We need 6,000 small spindles a year for an optical encoder that turns at 2000 rpm and runs near 100 C. From the encoder's mounting face, rearward positive, the spindle carries two 10 x 22 x 6 mm bearings at -9 to -3 and -2 to 4 under 25 N of preload, a coupling's clamp hub of 10.04 mm bore from -23 to -13, and a glass disc, 12 mm bore and 1.5 mm thick, whose front face must lie at 10.4 within 0.02 mm of its place from the rear bearing and be centred by hand before it is glued. It passes a 19 mm bore from 4 to 5.5 and ends inside a 10 mm hole in a circuit board that fills 20 to 21.6; a 2.5 mm hex key, with a gripping sleeve round it, must reach a screw in the coupling along the axis.

The torque is only bearing friction and the disc's inertia, so accuracy and access decide the shape. I turn it from 303, which cuts cleanly and doesn't rust.

The journal is 10.01 mm, a light press in both bearings, and runs on into the coupling hub. A 13 mm shoulder at 4 mm stops the rear inner ring and passes the 19 mm bore with 3 mm to spare. Above it a 22 mm flange gives the glass a seat 5 mm wide. The distance from shoulder to seat is 6.4 mm, and the seat is held within 0.02 mm of it.

The disc's pilot is 11.9 mm. That leaves 0.1 mm of play, so the disc can be moved until its tracks run true, and then glued. A 6 mm bore runs right through, for the key and the sleeve. The 9 mm stem keeps a 1.5 mm wall and clears the board's hole by 0.5 mm. It ends at 20.5 mm, below the board's top, where loose wires can't rub on it.

CAD program (CadQuery, mm):

```python
"""Encoder shaft."""

import cadquery as cq

LEAD = 0.5  # lead-in chamfers
JOURNAL_TIGHT = 0.01  # every bearing has clearance C3, which its press fit doesn't use up
COUPLING_L = 27
COUPLING_HUB = 10
ENCODER_FLOOR = 4
ENCODER_BEARING, ENCODER_BEARING_Z = (10, 22, 6), -9  # two 6900, preloaded back to back
PRELOAD_ROOM = 1
ENCODER_SPAN = ENCODER_BEARING[2] + PRELOAD_ROOM
ENCODER_SEAT_Z = ENCODER_BEARING_Z + ENCODER_SPAN + ENCODER_BEARING[2]
ENCODER_SPACER = (10.1, 12.5, 4)  # it stands between the front inner ring and the coupling's hub
COUPLING_Z = ENCODER_BEARING_Z - ENCODER_SPACER[2] - COUPLING_L
ENCODER_SHAFT_Z = COUPLING_Z + COUPLING_L - COUPLING_HUB + 0.5
ENCODER_SHAFT_BORE = 6
STEM_D = 9
RETICLE, RETICLE_Z, READ_GAP = (25, 7, 0.7), 9.5, 0.2  # the fixed slits, chrome side up under the disc, which the preload draws 0.05 nearer
DISC = (12, 64, 1.5)
DISC_Z = RETICLE_Z + RETICLE[2] + READ_GAP
DISC_SEAT_D = 22
RING_H = 16
BOARD_Z = ENCODER_FLOOR + RING_H
ENCODER_SHAFT_END = BOARD_Z + LEAD  # the stem ends inside the main board's hole, where the leads under the cap can't rub on it


def section(points):
    """Half of a round piece, from its corners (radius, z)."""
    return cq.Workplane("XZ").polyline(points).close()


ENCODER_JOURNAL_R, DISC_PILOT_R = (ENCODER_BEARING[0] + JOURNAL_TIGHT) / 2, DISC[0] / 2 - 0.05  # the play lets the disc be centred by its tracks before the glue sets
ENCODER_SHAFT = [  # from the coupling to the disc's seat
    (ENCODER_JOURNAL_R - LEAD, ENCODER_SHAFT_Z), (ENCODER_JOURNAL_R, ENCODER_SHAFT_Z + LEAD), (ENCODER_JOURNAL_R, ENCODER_SEAT_Z), (6.5, ENCODER_SEAT_Z),
    (6.5, DISC_Z - 2.5), (DISC_SEAT_D / 2, DISC_Z - 2.5), (DISC_SEAT_D / 2, DISC_Z)]
DISC_PILOT = [  # from the stem's end to the disc's seat
    (STEM_D / 2 - LEAD, ENCODER_SHAFT_END), (STEM_D / 2, ENCODER_SHAFT_END - LEAD), (STEM_D / 2, DISC_Z + 3), (DISC_PILOT_R - LEAD, DISC_Z + 3),
    (DISC_PILOT_R, DISC_Z + 3 - LEAD), (DISC_PILOT_R, DISC_Z)]

bore_r = ENCODER_SHAFT_BORE / 2
result = section(
    [(bore_r, ENCODER_SHAFT_Z), *ENCODER_SHAFT, *DISC_PILOT[::-1], (bore_r, ENCODER_SHAFT_END)]
).revolve(360, (0, 0, 0), (0, 1, 0))
```
